- Needed: 200 a year, as the fixed root of a robot arm. It joins the body's frame to the first joint.
- Datum: the mounting face, with z along the joint's axis. The mouth is at z = 150.
- Frame: a flat plate with six M5 threads on a 110 mm circle, one of them at 0°, and a 70 mm cable opening.
- Joint cartridge, entering from the mouth:
  - its 86 mm collar stops 30 mm deep
  - its body behind that is 76 mm across, and its plugs reach 107 mm deep
  - eight radial M4 threads lie 24 mm deep, at 30° and 60° to either side of the 0-180° line
  - a 3 mm dowel stands 3 mm out of the collar's back at radius 40.5, at 180°
- A cover sleeve of 96.5 mm bore slides over the outside. Its M3 screw sits at z = 141, at 90° or 270°.
- Cable slack is stored below the cartridge.
- Load: 80 N m bending, 107 N m peak torque.

Everything but the holes is round about one axis, so the base is turned from 6061.

The barrel is 96 mm outside, to suit the sleeve. At the mouth an 86 mm seat leaves a 5 mm wall, enough to sink the M4 heads. The collar stops on a 4 mm ledge at z = 120. Its 79 mm bore passes the cartridge's body, and a 3.05 mm hole through the ledge takes the dowel. That hole breaks 0.5 mm into the bore, but still holds the dowel on both sides.

Below the ledge the bore opens to 90 mm, cut from the foot end, which gives the cable slack its room. That 3 mm wall is the weakest section: 80 N m on a 96/90 tube is 4 N/mm².

The foot is 126 mm across and 8 mm thick, with six clearance holes. At 80 N m the most loaded M5 screw sees about 4 x 80 / (6 x 0.11) = 485 N.

The part in FreeCAD (millimetres):

```python
"""Arm base."""

import math
import FreeCAD as App
import Part
from FreeCAD import Vector

CLEAR = {2: 2.4, 3: 3.4, 4: 4.5, 5: 5.5, 6: 6.6, 8: 9, 10: 11}
SUNK_HEAD = 2.24  # ISO 10642: head across, in diameters
LEAD_IN = 0.5


def polar(r, angle, z=0):
    return Vector(r * math.cos(math.radians(angle)), r * math.sin(math.radians(angle)), z)


def bolt_circle(d, count, z=0, start=0):
    return [polar(d / 2, start + 360 * k / count, z) for k in range(count)]


def facing(at, way):
    """A place whose z points the given way: out of a hole, or from a screw's tip to its head."""
    return App.Placement(at, App.Rotation(Vector(0, 0, 1), way))


def radial(d, z, angles):
    return [facing(polar(d / 2, a, z), polar(1, a)) for a in angles]


def chamfered(section):
    """The corners of a turned section given as (diameter, z) or (diameter, z, chamfer)."""
    points, out = [Vector(c[0] / 2, 0, c[1]) for c in section], []
    for k, (p, corner) in enumerate(zip(points, section)):
        sides = (points[k - 1], points[(k + 1) % len(points)])
        out += [p + (q - p).normalize() * corner[2] for q in sides] if len(corner) > 2 else [p]
    return out


def turned(section):
    points = chamfered(section)
    face = Part.Face(Part.makePolygon(points + [points[0]]))
    return face.revolve(Vector(0, 0, 0), Vector(0, 0, 1), 360)


def sunk_hole(d, depth, lead=3):
    """The room of a countersunk screw whose head is flush with z = 0."""
    head = SUNK_HEAD * d
    return turned([(0, lead), (head, lead), (head, 0), (CLEAR[d], (CLEAR[d] - head) / 2), (CLEAR[d], -depth), (0, -depth)])


COLLAR_BACK = -30
SEAT_PIN = 3
HOUSING_ROW = -24  # the row of radial M4 screws
EIGHT_SCREWS = (30, 60, 120, 150, 210, 240, 300, 330)

D = 70  # stator outside, and bore of the crossed roller bearing
LINK = D + 26  # outside of link and band
SEAT = D + 16  # bore of the link
THROAT = D + 9  # bore of the shoulder behind the seat
PIN_R = D / 2 + 5.5

PARTING = 150  # where the links part, measured along the axis
HEAD_SINK = 0.3
FOOT_D, FOOT_THICK, FOOT_CIRCLE, FOOT_SCREWS = 126, 8, 110, 6

CONE_HOLES = radial(LINK, PARTING - 9, (90, 270))  # for the cover sleeve's M3 screw, which uses one of the two
BASE_SHOULDER, PIN_NOTCH = PARTING + COLLAR_BACK, 4
BASE_PIN = Vector(-PIN_R, 0, BASE_SHOULDER - PIN_NOTCH)
BASE_SECTION = [(SEAT, PARTING, LEAD_IN), (LINK, PARTING, LEAD_IN), (LINK, FOOT_THICK, 1), (FOOT_D, FOOT_THICK, 1), (FOOT_D, 0, LEAD_IN),
                (SEAT + 4, 0, LEAD_IN), (SEAT + 4, BASE_SHOULDER - PIN_NOTCH), (THROAT, BASE_SHOULDER - PIN_NOTCH), (THROAT, BASE_SHOULDER), (SEAT, BASE_SHOULDER)]

base = turned(BASE_SECTION)

holes = [Part.makeCylinder(CLEAR[5] / 2, FOOT_THICK, p) for p in bolt_circle(FOOT_CIRCLE, FOOT_SCREWS)]

screw = sunk_hole(4, 6)
sunk = radial(LINK - 2 * HEAD_SINK, PARTING + HOUSING_ROW, EIGHT_SCREWS)
holes += [screw.transformed(place.toMatrix()) for place in sunk]

# 7 deep, and 1 clear of the outside
cone_hole = Part.makeCylinder(1.5, 7 + 1, Vector(0, 0, -7))
holes += [cone_hole.transformed(place.toMatrix()) for place in CONE_HOLES]

holes.append(Part.makeCylinder(SEAT_PIN / 2 + 0.025, PIN_NOTCH, BASE_PIN))

result = base.cut(holes)
Part.show(result)
```
